The bent sheet shell of a control desk is open at both ends. Design the piece that closes an end. Coordinates: y from the post's axis, away from the operator; z up from the underside of the desk's floor.

- The outside of shell and floor runs through (-251, 0), (-251, 136), (9, 256), (54, 581) and (170, 581). On the outside the shell's bends have a radius of 4 mm, but the hollow one at (9, 256) has 2 mm; the floor's rear bend, at (170, 0), has 6 mm. The floor's front edge, at (-251, 0), is square and only broken by 0.4 mm. The rear, at y = 170, is closed by a removable panel.
- The closed end must be flush with these faces, and is welded to the shell, of 2 mm sheet, and to the floor, of 3 mm.
- A handwheel pendant in a holder, 72 wide and 150 mm tall, hangs on the outside. It has two M4 threads, 60 mm apart on its upright centre line, and is screwed on from within. Customers want it on the left or on the right.
- The pendant's lead, 6 mm thick, enters the desk below and behind the pendant through a grommet for an 11 mm hole.
- Hands rest on the edges.
- 60 a year.

It is a flat lid for a many-sided tube, so 2 mm DC01 sheet, laser cut, is enough, and it matches the shell it is welded to. The outline follows the outside of the shell and covers its raw ends. Along the shell the corners are rounded by 2 or 4 mm, which suits its bends. The corner at (170, 0) has 6 mm, like the floor's rear bend: with 4 mm it would stand 0.8 mm proud there and not be flush. The corner at (-251, 0) has only 0.5 mm, which follows the floor's broken front edge to 0.1 mm: with 2 mm the piece would fall 0.5 mm short of it, and leave a tip of the floor's raw end bare.

The pendant's place is mine to choose. Centred at y = -10, z = 150, the holder reaches from z = 75 to 225. At its front corner the sloping edge is at 230, so the holder stays just within the outline. Two 4.5 mm holes at z = 120 and 180 take its screws.

The lead goes in through an 11 mm hole at (90, 40), lower and further back, where it hangs clear of the operator.

Every piece gets all the holes. A flat sheet has no hand, so one part serves both ends, and the pendant can go on either side. The side without it keeps three unused holes.

The edges get a 0.4 mm chamfer on both faces.

The model, in FreeCAD:

```python
"""Console cheek."""

import FreeCAD as App
import Part
from FreeCAD import Vector

RIGHT = Vector(1, 0, 0)
SIDES = (-1, 1)
CLEAR = {3: 3.4, 4: 4.5, 5: 5.5, 6: 6.6, 8: 9, 10: 11, 12: 13.5, 16: 17.5, 20: 22}  # ISO 273 medium
SHEET_T = 2
EDGE_BREAK = 0.4  # on cut edges that a hand meets, where the piece is too large to be tumbled
DESK_FLOOR_T = 3
DESK_BACK = 170
DESK_LINE = [(-250, DESK_FLOOR_T), (-250, 135), (10, 255), (55, 580), (DESK_BACK - 1, 580), (DESK_BACK - 1, 550)]
HANDWHEEL_AT = (-10, 150)
HANDWHEEL_SCREW = 30
LEAD_HOLE = (90, 40)
LEAD_HOLE_D = 11


def prism(points, depth):
    """A plate across x, centred on x = 0, from corners (y, z, radius)."""
    corners = [Vector(-depth / 2, y, z) for y, z, _ in points]
    solid = Part.Face(Part.makePolygon(corners + corners[:1])).extrude(RIGHT * depth)
    for y, z, radius in points:
        middle = Vector(0, y, z)
        solid = solid.makeFillet(radius, [e for e in solid.Edges if e.CenterOfMass.distanceToPoint(middle) < 1e-4])
    return solid


def holes(piece, points, way, d, depth):
    return piece.cut([Part.makeCylinder(d / 2, depth, p, way) for p in points])


(front, _), (_, knee), (foot, sill), (brow, top) = DESK_LINE[:4]
# the first corner follows the floor's square front edge, the last its rear bend
cheek = prism([(front - 1, 0, 0.5), (front - 1, knee + 1, 4), (foot - 1, sill + 1, 2), (brow - 1, top + 1, 4), (DESK_BACK, top + 1, 4), (DESK_BACK, 0, 6)], SHEET_T)
rims = [e for e in cheek.Edges if abs(abs(e.CenterOfMass.x) - SHEET_T / 2) < 1e-4]
cheek = cheek.makeChamfer(EDGE_BREAK, rims)
cheek = holes(cheek, [Vector(-SHEET_T / 2, HANDWHEEL_AT[0], HANDWHEEL_AT[1] + s * HANDWHEEL_SCREW) for s in SIDES], RIGHT, CLEAR[4], SHEET_T)  # the handwheel hangs on either side
cheek = holes(cheek, [Vector(-SHEET_T / 2, *LEAD_HOLE)], RIGHT, LEAD_HOLE_D, SHEET_T)

result = cheek
Part.show(result)
```
